A worm runs in two taper roller bearings whose end play must be set to 0.03 to 0.08 mm in every gearbox, although the castings vary. This piece does that: it is clamped between the housing's flat end face, 73.3 mm in diameter inside the chamfer of a 75 mm barrel, and a cover whose 47 mm spigot passes through it to the bearing. Three M6 screws on a 61 mm circle also pass through. Depending on the box, the gap to fill is 0.35 to 0.85 mm. Each gearbox takes one at each end, so 600 are needed a year.

The thickness is the only size that matters, and it is known only once a box has been measured. The blank is therefore laser cut from steel strip thicker than any box needs, then surface ground on both faces to suit. The nominal thickness is 0.5 mm. A stack of foils would also work, but each joint adds spring and can trap dirt.

The outline must never locate anything; the spigot does that. The bore is 47.6 mm, 0.3 mm clear of a 47 mm spigot all round. The screw holes are 7 mm. The outside is 74 mm, so the edge stays 0.5 mm inside the outline of the barrel. It overhangs the flat by about 0.35 mm, above the chamfer, which does no harm. About 3 mm of steel remains on both sides of each hole, enough for handling. It cannot keep so thin a ring flat while it is ground: the magnetic chuck does that, and the ring is turned over between light cuts so that it does not bow when it is released.

The model, in CadQuery:

```python
"""Shim."""

import math
import cadquery as cq

BARREL_D = 75
CAP_BOLTS = [(30.5 * math.cos(math.radians(a)), 30.5 * math.sin(math.radians(a))) for a in (90, 210, 330)]
CAP_BOLT_D = 6
TAPER_OD = 47
SHIM_T = 0.5
CLEAR = {2.5: 2.9, 3: 3.4, 4: 4.5, 6: 6.6, 8: 9}  # ISO 273


shim = (
    cq.Workplane("XY")
    .circle(BARREL_D / 2 - 0.5)
    .circle(TAPER_OD / 2 + 0.3)
    .pushPoints(CAP_BOLTS)
    .circle(CLEAR[CAP_BOLT_D] / 2 + 0.2)
    .extrude(SHIM_T)
)

result = shim
```
